- Ties together the ends of the two long beams of a welded machine bed, so that they keep their distance and don't twist while the bed is lifted and machined.
- Datum: floor level, bed's centre line, end face of the beams.
- Beams: 100 wide, middles at 270 to each side, undersides 80 above the floor. The sill joins these undersides.
- An end plate covers the beams' end face and reaches down to 30 above the floor. The sill must not stand out past that face.
- Room: 640 across over all. From the end face inward 160. Floor plates below have their tops at 20, and the bed may be lowered by 10.
- Load: half the bed's 4.6 kN when it is lifted by one corner. No wheel runs here.
- The whole bed goes through a furnace at 600 °C.
- 80 a year.

The sill has to resist twist in a space only 50 mm high, between 30 and 80 above the floor. A closed section does that best for its weight, so I take S235 box tube, 100 x 50 x 4, laid flat and welded under both beams.

If it carried 2.3 kN as a cantilever over the 540 between the beams, the moment would be 1.24 kN m. On a section modulus of about 18,300 mm³ that is near 70 MPa, well under 235.

Sawn to 630, it leaves 5 at each end for a welded cap within the 640. The caps shut the tube, and air trapped in it would build up pressure in the furnace. A 6 mm vent in the middle of the underside lets it out, where it can't be seen. There is nothing else to machine: one tube size, two saw cuts and one drilled hole.

CAD program (FreeCAD, mm):

```python
"""End sill. x across, y along the bed, z up; the origin is the tube's middle, on the bed's centre line, 55 above the floor and 50 inward from the beams' end face."""

import FreeCAD as App
import Part
from FreeCAD import Vector

BED_W = 640
VENT_D = 6
SILL_W, SILL_H, SILL_WALL, SILL_R, SILL_CAP_T = 100, 50, 4, 6, 5
SILL_L = BED_W - 2 * SILL_CAP_T


def rounded_bar(w, h, r, length):
    """Bar along x, centred on the origin, with its four long edges rounded."""
    bar = Part.makeBox(length, w, h, Vector(-length / 2, -w / 2, -h / 2))
    long_edges = [e for e in bar.Edges if e.BoundBox.XLength > length / 2]
    return bar.makeFillet(r, long_edges)


def box_tube(w, h, wall, r, length):
    outer = rounded_bar(w, h, r, length)
    inner = rounded_bar(w - 2 * wall, h - 2 * wall, r - wall, length)
    return outer.cut(inner)


tube = box_tube(SILL_W, SILL_H, SILL_WALL, SILL_R, SILL_L)
tube = tube.cut(Part.makeCylinder(VENT_D / 2, SILL_H, Vector(0, 0, -SILL_H)))  # vent

result = tube
Part.show(result)
```
